The motor that rolls a robot's forearm sits inside the elbow casting, just below the roll axis. It needs a mount that lets its belt be tensioned and leads its heat into the casting.

Measure from the roll axis, in the plane of the motor's flange:
- motor axis 43.7 mm below; 30 mm pilot; four M3 on a 46 mm circle at 45°; 40 mm square body; 100 W, 0.5 kg;
- four aluminium posts with M3 threads, 26 mm to each side, 14 mm above and 14 mm below the axis;
- five leads pass through the mount close to the axis, in a bundle about 14 mm across, and enter a cable tube that begins 22 mm further toward the forearm;
- belt pull up to 63 N, vertical, with 2 mm of adjustment each way.

The elbow is closed and swings fast. Three thousand are needed each year.

The mount must reach round the leads to posts on both sides of them, so the plate is a fork. Its lower part holds the motor, and two arms run up past the leads and end in the open. The leads can then be laid in from above with the plate in place.

It is 4 mm aluminium 5052, laser cut and tumbled. Aluminium carries the motor's heat to the posts, and the plate adds little weight to a link that swings.

The gap between the arms is 28 mm, which leaves about 7 mm on each side of the 14 mm bundle. Its closed end lies 15.7 mm below the axis, enough for the leads through the whole adjustment. Each arm is 16.5 mm wide and has two slots, 3.4 mm wide, with 2 mm of travel each way. Round the motor the plate is 42 mm wide, hardly more than the motor itself.

The model, in FreeCAD:

```python
"""R motor plate. x runs from the motor to the R axis."""

import math
import FreeCAD as App
import Part
from FreeCAD import Vector

ROLL_Z = 40
CLEARANCE = {2.5: 2.9, 3: 3.4, 4: 4.5, 5: 5.5, 6: 6.6, 8: 9}
HTD3 = dict(pitch=3)
BELT = dict(R=dict(profile=HTD3, teeth=62, motor=25, driven=40))
MOTOR_100 = dict(pilot=30, circle=46, thread=3)


def pitch_radius(profile, teeth):
    return profile["pitch"] * teeth / (2 * math.pi)


def centres(axis):
    """Distance between the pulleys that the belt's length gives."""
    belt = BELT[axis]
    profile = belt["profile"]
    step = pitch_radius(profile, belt["driven"]) - pitch_radius(profile, belt["motor"])
    runs = profile["pitch"] * (belt["teeth"] - (belt["motor"] + belt["driven"]) / 2)
    return (runs + math.sqrt(runs ** 2 - 8 * step ** 2)) / 4


SLOT_TRAVEL = 4
R_DECK = 86
R_DECK_T = 8
R_POST, R_PLATE_T = 16, 4  # length of the posts, thickness of the plate; both aluminium
R_POSTS = [Vector(R_DECK - R_DECK_T, y, ROLL_Z + z) for y in (-26, 26) for z in (-14, 14)]
R_MOTOR = Vector(R_DECK - R_DECK_T - R_POST - R_PLATE_T, 0, ROLL_Z - centres("R"))


def motor_holes(motor, thickness):
    """Pilot and screw holes for a motor, as a list of cylinders."""
    holes = [Part.makeCylinder(motor["pilot"] / 2 + 0.15, thickness)]
    for i in range(4):
        angle = math.radians(45 + 90 * i)
        centre = Vector(math.cos(angle), math.sin(angle), 0) * (motor["circle"] / 2)
        holes.append(Part.makeCylinder(CLEARANCE[motor["thread"]] / 2, thickness, centre))
    return holes


def slot(x, y, travel, width, thickness):
    """A slot along x, centred on (x, y)."""
    a, r = travel / 2, width / 2
    edges = [
        Part.LineSegment(Vector(x - a, y - r, 0), Vector(x + a, y - r, 0)),
        Part.Arc(Vector(x + a, y - r, 0), Vector(x + a + r, y, 0), Vector(x + a, y + r, 0)),
        Part.LineSegment(Vector(x + a, y + r, 0), Vector(x - a, y + r, 0)),
        Part.Arc(Vector(x - a, y + r, 0), Vector(x - a - r, y, 0), Vector(x - a, y - r, 0)),
    ]
    wire = Part.Wire([e.toShape() for e in edges])
    return Part.Face(wire).extrude(Vector(0, 0, thickness))


def motor_plate(corners, radius, thickness, holes, slots, m):
    """A plate that slides in its slots to tighten the belt."""
    points = [Vector(x, y, 0) for x, y in corners]
    outline = Part.makePolygon(points + points[:1])
    plate = Part.Face(outline).extrude(Vector(0, 0, thickness))
    upright = [e for e in plate.Edges if e.BoundBox.ZLength > thickness / 2]
    plate = plate.makeFillet(radius, upright)
    return plate.cut(holes + [slot(x, y, SLOT_TRAVEL, CLEARANCE[m], thickness) for x, y in slots])


def mirrored(half):
    return half + [(x, -y) for x, y in half[::-1]]


corners = mirrored([(-21, -21), (12, -21), (22, -30.5), (64, -30.5), (64, -14), (28, -14)])

result = motor_plate(corners, 3, R_PLATE_T, motor_holes(MOTOR_100, R_PLATE_T),
                     [(p.z - R_MOTOR.z, p.y) for p in R_POSTS], 3)
Part.show(result)
```
